Inside a desktop robot's round body, one part holds six neck servos and a loudspeaker; heights are from the tops of three shell posts at radius 52 mm (7.6 mm across at the front, 6.6 mm at 120° either side, for 2.9 mm screws). The servos stand in pairs at 60°, 180° and 300° from the front, each pair 40 mm wide, from radius 46.6 to 69.6 mm and from height 13.5 to 47.5 mm, with back screws 2 mm either side of the pair's middle at 15.5 mm, and a plate over them needs 2.5 mm screws at height 48.8 mm, 56 mm out and 24 mm to each side. The speaker, 52 mm across and 32 mm deep, faces up at 35.5 mm on four 2.9 mm screws 42 mm apart and needs a closed space behind it, sealed by a 2 mm foam ring squeezed to 1.3 mm under its flange; plugs, a 5.6 mm lead bundle, the speaker's two 1.3 mm wires and one more 1.3 mm lead rise at the back, the shell's inner radius is 72.3 mm at height 0, its four screw wells, 9.7 mm across there, stand at radius 71.2 mm, 39° either side of the front and of the back, each warm servo twists with up to 0.52 N m, and 10,000 are needed yearly.

Polycarbonate keeps its stiffness beside warm servos, and one moulding sets all six crank axes to each other.

Each pair stands in a pocket 8.5 mm deep with 0.15 mm of side play. The plate above holds the tops about 28 mm higher, so 0.52 N m becomes some 19 N at each end of a case. A 2 mm wall behind the pair has open slots for the back screws. The pedestals' outer corners are cut away to stay inside the shell. At height 0 they would still reach radius 72.2 mm, which leaves only 0.1 mm, and moulding tolerance can use that up and keep the part off its posts. So the pedestals' outer walls end 2 mm higher, where the shell has widened to 72.8 mm and leaves 0.6 mm.

The pedestals are cored from below, with a rib in the middle, so thick plastic doesn't sink. The six tall posts are cored too. Their pilots are about 2.15 mm where the screws bite, as polycarbonate cracks round a tight screw.

A round wall forms the speaker's box, with two 1.4 mm holes that its wires nearly fill. Sockets underneath fit the three posts, and the larger front one prevents wrong fitting. A slot passes the plugs, and a slit sleeve grips the leads.

CAD program (CadQuery, mm):

```python
"""Servo carrier. The tops of the shell's posts, from which heights are counted, are at z = 82; the front is toward -y."""

import math
import cadquery as cq

DRAFT = 0.6
WALL = 2.2
RIB = 1.6
SMALL, MEDIUM, LARGE = 2, 2.5, 2.9  # tapping screws
PC_PILOT = {MEDIUM: 2.15, LARGE: 2.5}  # wider in polycarbonate, which cracks round a tight screw
CLEAR = {SMALL: 2.2, MEDIUM: 2.8, LARGE: 3.2}
BOSS = {SMALL: 4.2, MEDIUM: 5.2, LARGE: 6.0}
FOAM_GAP = 1.3
LEAD_IN, SOCKET_H, SOCKET_WALL, SOCKET_PLAY = 0.3, 2, 1.2, 0.2  # the mouths of pilot holes, and the sockets that locate a post
KEYHOLE, KEYHOLE_THROAT, KEYHOLE_OUT = 3.1, 2.2, 1.8  # guides a thin lead
YAW_BORE = 5.6
SLEEVE_WALL = 1.1
SLEEVE_SLIT = 2.4
SLEEVE_H = 7.5
SERVO_W, SERVO_L, SERVO_D, SERVO_NOSE = 20, 34, 23, 9.5
HORN_H = 3
SERVO_HOLES = [(x, y) for x in (-8, 8) for y in (7.5, -22.5)]
SERVO_TAIL, SERVO_BACK = SERVO_L - SERVO_NOSE, HORN_H + SERVO_D
RISER_X, RISER_Y, RISER_SLOT, RISER_SLOT_Y = 9, 31, (32, 8.4), 39.4  # where the cables rise through the body
PAIRS = (60, 180, 300)
CRANK_Z = 120
CRANK_OFFSET = SERVO_W / 2
HORN_R = 43.6
CARRIER_Z, CARRIER_CORNER, CARRIER_CIRCLE, POCKET_TOP, PEDESTAL_SIDE = 82, 58, 52, 104, 61
SEAT_Z, CAP_Z = CRANK_Z - SERVO_TAIL, CRANK_Z + SERVO_NOSE + FOAM_GAP
CASE_IN, CASE_OUT = HORN_R + HORN_H, HORN_R + SERVO_BACK
CAP_POST = (56, 24)
SERVO_PLAY = 0.15
SERVO_WALL, SERVO_SCREW_Y = 2, CRANK_OFFSET - SERVO_HOLES[-1][0]  # each servo's back is screwed to the carrier below and to the cap above
CARRIER_POSTS = (6.6, 6.6, 7.6)  # the front one is thicker, so the carrier fits one way only
SPEAKER_W = 52
SPEAKER_CUT = 48
SPEAKER_PITCH = 42
SPEAKER_Z = 117.5
SPEAKER_TAG = (3, 22)


def lean(root, tip):
    """What the draft takes off a side between two heights."""
    return abs(tip - root) * math.tan(math.radians(DRAFT))


def around(radius, angle):
    """The point at that radius, so many degrees from the front toward +x."""
    return radius * math.sin(math.radians(angle)), -radius * math.cos(math.radians(angle))


def facing(angle):
    """The frame whose x points that way."""
    return cq.Location((0, 0, 0), (0, 0, 1), angle - 90)


def at(places, shape):
    """The shape at each of those points or frames."""
    return cq.Workplane("XY").pushPoints(places).eachpoint(lambda place: shape.moved(place))


def peg(d, root, tip):
    """A boss or core pin: d across at its tip, growing toward its root."""
    return cq.Solid.makeCone(
        d / 2 + lean(root, tip), d / 2, abs(tip - root), cq.Vector(0, 0, root), cq.Vector(0, 0, tip - root)
    )


def lead_in(d, mouth, end):
    """A chamfer at the mouth of a hole."""
    return cq.Solid.makeCone(
        d / 2 + LEAD_IN, d / 2 - LEAD_IN, 2 * LEAD_IN, cq.Vector(0, 0, mouth), cq.Vector(0, 0, end - mouth)
    )


def pilot(d, mouth, end):
    """A drafted hole with a lead-in, d across half way down."""
    return peg(d - lean(mouth, end), mouth, end).fuse(lead_in(d, mouth, end))


def blade(x0, x1, y0, y1, root, tip):
    """A rib, wall or pocket: these sizes at its tip, growing toward its root."""
    grow = lean(root, tip)
    plane = cq.Plane(((x0 + x1) / 2, (y0 + y1) / 2, root), (1, 0, 0), (0, 0, tip - root))
    return (
        cq.Workplane(plane)
        .rect(x1 - x0 + 2 * grow, y1 - y0 + 2 * grow)
        .extrude(abs(tip - root), taper=DRAFT)
        .val()
    )


CARRIER_SCREWS = [around(CARRIER_CIRCLE, a + 60) for a in PAIRS]
CAP_SCREWS = [facing(a) * cq.Location((CAP_POST[0], side * CAP_POST[1], 0)) for a in PAIRS for side in (-1, 1)]
SPEAKER_SCREWS = [(x * SPEAKER_PITCH / 2, y * SPEAKER_PITCH / 2) for x in (-1, 1) for y in (-1, 1)]
SERVO_SCREW_Z = [CRANK_Z + y for x, y in SERVO_HOLES[:2]]
RISER = cq.Location((-RISER_X, RISER_Y, 0)) * facing(0)
RISER_TOP = CARRIER_Z + WALL + SLEEVE_H
KEYHOLE_Y = RISER_SLOT_Y - RISER_SLOT[1] / 2 - KEYHOLE_OUT


def pedestal_outline():
    """Round a pair of servos, with the outer corners cut back for the shell and its screw wells."""
    side, nose, back = SERVO_W + 2.2, CASE_IN - 2.2, CASE_OUT + SERVO_WALL + lean(CARRIER_Z, SERVO_SCREW_Z[1])
    half = [(nose, side), (PEDESTAL_SIDE, side), (back - 3.5, SERVO_W - 2), (back, 8)]
    return [(x, -y) for x, y in half] + half[::-1]


def base():
    """The plane of the carrier's underside."""
    return cq.Workplane("XY", origin=(0, 0, CARRIER_Z))


floor, rim = CARRIER_Z + WALL, SPEAKER_Z - FOAM_GAP
pairs = [facing(a) for a in PAIRS]

carrier = (
    base()
    .transformed(rotate=(0, 0, PAIRS[0] - 30))
    .polygon(3, 4 * CASE_IN)
    .extrude(WALL)
    .intersect(base().circle(CARRIER_CORNER).extrude(WALL))
)

pedestal = base().polyline(pedestal_outline()).close().extrude(POCKET_TOP - CARRIER_Z, taper=DRAFT)
carrier = carrier.union(at(pairs, pedestal.val()))

seat = blade(
    CASE_IN - 2 * SERVO_PLAY, CASE_OUT - lean(SEAT_Z, SERVO_SCREW_Z[1]),
    -SERVO_W - SERVO_PLAY, SERVO_W + SERVO_PLAY, POCKET_TOP, SEAT_Z,
)
carrier = carrier.cut(at(pairs, seat))
for y in (-17, 17):
    carrier = carrier.cut(at(pairs, blade(PEDESTAL_SIDE - 0.5, CASE_OUT + 5, y - 8, y + 8, POCKET_TOP, SEAT_Z)))
for y in (-SERVO_SCREW_Y, SERVO_SCREW_Y):  # open slots for the servos' screws
    slot = blade(
        CASE_OUT - 1, CASE_OUT + 4, y - CLEAR[SMALL] / 2, y + CLEAR[SMALL] / 2,
        POCKET_TOP, SERVO_SCREW_Z[1] - CLEAR[SMALL] / 2,
    )
    carrier = carrier.cut(at(pairs, slot))

# cored from below, either side of a rib
hollow = (
    base()
    .polyline(pedestal_outline())
    .close()
    .offset2D(-WALL, "intersection")
    .extrude(SEAT_Z - WALL - CARRIER_Z, taper=DRAFT)
)
carrier = (
    carrier.cut(at(pairs, hollow.val()))
    .union(at(pairs, blade(CASE_IN - 1, CASE_OUT + 1, -0.7, 0.7, SEAT_Z - WALL, CARRIER_Z)))
    # the outer walls end higher, where the shell is wider
    .cut(at(pairs, blade(PEDESTAL_SIDE + 4, CASE_OUT + 5, -SERVO_W - 2, SERVO_W + 2, CARRIER_Z - 1, CARRIER_Z + 2)))
)

carrier = (
    carrier.union(at(CAP_SCREWS, peg(BOSS[MEDIUM], CARRIER_Z, CAP_Z)))
    .cut(at(CAP_SCREWS, peg(CLEAR[MEDIUM], CARRIER_Z, CAP_Z - 18)))
    .cut(at(CAP_SCREWS, peg(PC_PILOT[MEDIUM] - 0.3, CAP_Z, CAP_Z - 18)))
    .cut(at(CAP_SCREWS, lead_in(PC_PILOT[MEDIUM], CAP_Z, CARRIER_Z)))
)

# collars, which take the ends of the shell's posts
for place, post in zip(CARRIER_SCREWS, CARRIER_POSTS):
    bore = post + SOCKET_PLAY
    carrier = carrier.union(at([place], peg(bore + 2 * SOCKET_WALL, CARRIER_Z, CARRIER_Z - SOCKET_H)))
    carrier = carrier.cut(at([place], pilot(bore, CARRIER_Z - SOCKET_H, CARRIER_Z)))

# the speaker's box
carrier = carrier.union(at([(0, 0)], peg(SPEAKER_W + 0.4, floor, rim)))
corners = [cq.Location((0, 0, 0), (0, 0, 1), a) for a in (45, 135, 225, 315)]
carrier = (
    carrier.union(
        at(corners, blade(SPEAKER_W / 2 - 1, SPEAKER_PITCH / math.sqrt(2), -RIB / 2, RIB / 2, floor, rim))
    )
    .cut(at([(0, 0)], peg(SPEAKER_CUT - 0.3, rim, floor)))
    # each wire nearly fills its hole, so the box stays shut
    .cut(base().pushPoints([(side * SPEAKER_TAG[0], SPEAKER_TAG[1]) for side in (-1, 1)]).circle(1.4 / 2).extrude(WALL))
    .union(at(SPEAKER_SCREWS, peg(BOSS[LARGE], floor, SPEAKER_Z)))
    .cut(at(SPEAKER_SCREWS, peg(CLEAR[LARGE], CARRIER_Z, SPEAKER_Z - 11)))
    .cut(at(SPEAKER_SCREWS, pilot(PC_PILOT[LARGE], SPEAKER_Z, SPEAKER_Z - 11)))
)

carrier = (
    carrier.cut(base().pushPoints(CARRIER_SCREWS).circle(CLEAR[LARGE] / 2).extrude(WALL))
    .cut(base().center(0, RISER_SLOT_Y).slot2D(*RISER_SLOT).extrude(WALL))
)
for x in (0, RISER_X):  # keyholes, with their throats toward the slot
    carrier = carrier.cut(base().center(x, KEYHOLE_Y).circle(KEYHOLE / 2).extrude(WALL))
    carrier = carrier.cut(
        base().center(x, KEYHOLE_Y + KEYHOLE_OUT).rect(KEYHOLE_THROAT, 2 * KEYHOLE_OUT).extrude(WALL)
    )

# a sleeve: leads are pressed in through its slit, and a cable tie draws it shut on them
slit = blade(-YAW_BORE / 2 - SLEEVE_WALL - 3, 0, -SLEEVE_SLIT / 2, SLEEVE_SLIT / 2, CARRIER_Z, RISER_TOP)
carrier = (
    carrier.union(at([RISER], peg(YAW_BORE + 2 * SLEEVE_WALL, CARRIER_Z, RISER_TOP)))
    .cut(at([RISER], peg(YAW_BORE, CARRIER_Z, RISER_TOP)))
    .cut(at([RISER], slit))
)

result = carrier
```
